The squeezed handle of a locking clamp takes about 400 N from the hand, roughly 120 mm from its front pivot. That pivot is the datum, with y pointing forward and x toward the other handle. There the handle straddles a jaw 8 mm thick, on a rivet with a 6.8 mm shank and a 6 mm tail.

A link 5 mm thick turns inside it at (5.1, -37.1) on the same size of rivet, and a release lever 5 mm thick at (-3.9, -60.6) on a pin of 3.8 mm with a 3.2 mm tail. Both rivets carry 8.4 kN and the pin 330 N. The lever's tail lies along the inside of the handle and sticks out past its end, in reach of a finger. Gloved hands use it in a dusty shop; 50,000 are made a year.

A channel fits this job: it holds three pieces between two walls and turns a smooth back to the fingers. I press it from 2 mm C45 strip and harden it right through. The bends are gentle and no edge is curled in, so a plain carbon steel will do.

Inside, the channel is 8.3 mm wide at the jaw. Between 13 and 16.5 mm behind the pivot it steps in to 5.3 mm, so link and lever are guided with 0.15 mm a side. The back narrows with the walls, or it would trap the punch. Toward the tail the channel widens to 16 mm outside, for the fingers, and curves away to end about 145 mm from the pivot.

Each pivot has a shank-size hole in one wall and a tail-size hole in the other, drilled in line after pressing. At the front rivet the smaller hole bears 4,200 / (6 × 2) = 350 MPa, which the hardened strip stands. The ears there are rounded about the pivot.

The part in CadQuery (millimetres):

```python
"""Moving handle."""

import math

import cadquery as cq

B = cq.Vector(-36.9, 5.5)  # moving handle on the jaw
C = cq.Vector(-22.4, -29)  # link on the moving handle
R = cq.Vector(-25, -54)  # release lever on the moving handle
JAW_T = 8
BAR_T = 5  # link and lever
SHEET = 2  # handles
SIDE_PLAY = 0.15
WIDE = JAW_T + 2 * (SIDE_PLAY + SHEET)
NARROW = BAR_T + 2 * (SIDE_PLAY + SHEET)
TUBE_D = 18.9
HANDLE_LEAN, EAR_R, BACK_END = 15, 6.5, -7.6
GRIP_W, TROUGH = 16, 50  # width at the tail, and depth before trimming
EARS = [(12, -13, WIDE, TROUGH), (-2, -13, WIDE, TROUGH)]
ROOT = [EARS[-1], (BACK_END, -8.6, WIDE, TROUGH)]
THROAT = [ROOT[-1], (-13, -8.4, WIDE, TROUGH)]
STEP = [THROAT[-1], (-16.5, -8.3, NARROW, TROUGH)]  # the back narrows with the cheeks, or it would hold the punch
WAIST = [STEP[-1], (-34, -8.7, NARROW, TROUGH), (-48.5, -10.4, NARROW, TROUGH), (-64, -13.7, NARROW, TROUGH)]
GRIP = [WAIST[-1], (-76, -17, 10.5, TROUGH), (-90, -21.8, 13, TROUGH), (-106, -28.3, 15.1, TROUGH), (-123, -35.9, 15.8, TROUGH), (-144, -45.7, GRIP_W, TROUGH)]
MOVING_RUNS = [EARS, ROOT, THROAT, STEP, WAIST, GRIP]
MOVING_SIDE = [(7, 7, EAR_R), (-7, 7, EAR_R), (-6.5, BACK_END, 0.8), (-50, BACK_END, 0), (-50, -138.5, 0), (-34.5, -137.5, 8),
               (-18, -107.5, 200), (-6.5, -82, 200), (11, -46.5, 22), (10.5, -27, 80)]
LEAN = cq.Location(cq.Vector(0, 0, 0), cq.Vector(0, 0, 1), -HANDLE_LEAN)
C_ON_HANDLE, R_ON_HANDLE = ((LEAN * cq.Location(p - B)).toTuple()[0][:2] for p in (C, R))
RIVET_B = (6.8, 6, 8, 2.2, WIDE)
RIVET_C = (6.8, 6, 8, 2.2, NARROW)
PIN_R = (3.8, 3.2, 5, 1.2, NARROW)


def outline(corners):
    """A closed polyline of (x, y, radius) corners, each rounded to its own radius."""
    points = [cq.Vector(x, y) for x, y, _ in corners]
    sketch = cq.Workplane("XY")
    for i, (x, y, radius) in enumerate(corners):
        point = points[i]
        before = (points[i - 1] - point).normalized()
        after = (points(i + 1) if callable(points) else points[(i + 1) % len(points)]) - point
        after = after.normalized()
        half = before.getAngle(after) / 2
        reach = radius / math.tan(half)
        start = point + before * reach
        sketch = sketch.lineTo(start.x, start.y) if i else sketch.moveTo(start.x, start.y)
        if radius:
            middle = point + (before + after).normalized() * (radius / math.sin(half) - radius)
            end = point + after * reach
            sketch = sketch.threePointArc((middle.x, middle.y), (end.x, end.y))
    return sketch.close()


def channel(runs, inset=0):
    """The outside of a handle before it is trimmed, opening toward x = 0; with an inset, its inside."""
    body = cq.Workplane("XY")
    for rows in runs:
        sections = [
            cq.Workplane("XZ", origin=(back + depth / 2, y, 0)).slot2D(depth - 2 * inset, width - 2 * inset).val()
            for y, back, width, depth in rows
        ]
        body = body.union(cq.Workplane(obj=cq.Solid.makeLoft(sections)))
    return body


def pressing(runs, side, rivets):
    """A trimmed channel, with each rivet's two holes in line."""
    handle = channel(runs).cut(channel(runs, SHEET)).intersect(outline(side).extrude(TUBE_D, both=True))
    for place, (shank, tail, *_) in rivets:
        at = cq.Workplane("XY").pushPoints([place])
        handle = handle.cut(at.circle(tail / 2).extrude(WIDE, both=True))
        at = cq.Workplane("XY").pushPoints([place])
        handle = handle.cut(at.circle(shank / 2).extrude(WIDE))
    return handle


handle = pressing(MOVING_RUNS, MOVING_SIDE, [((0, 0), RIVET_B), (C_ON_HANDLE, RIVET_C), (R_ON_HANDLE, PIN_R)])
# room for the jaw's heel between the ears
heel = cq.Workplane("XY", origin=(0, BACK_END, 0)).box(30, 20, WIDE - 2 * SHEET - 0.02, centered=(True, False, True))

result = handle.cut(heel)
```
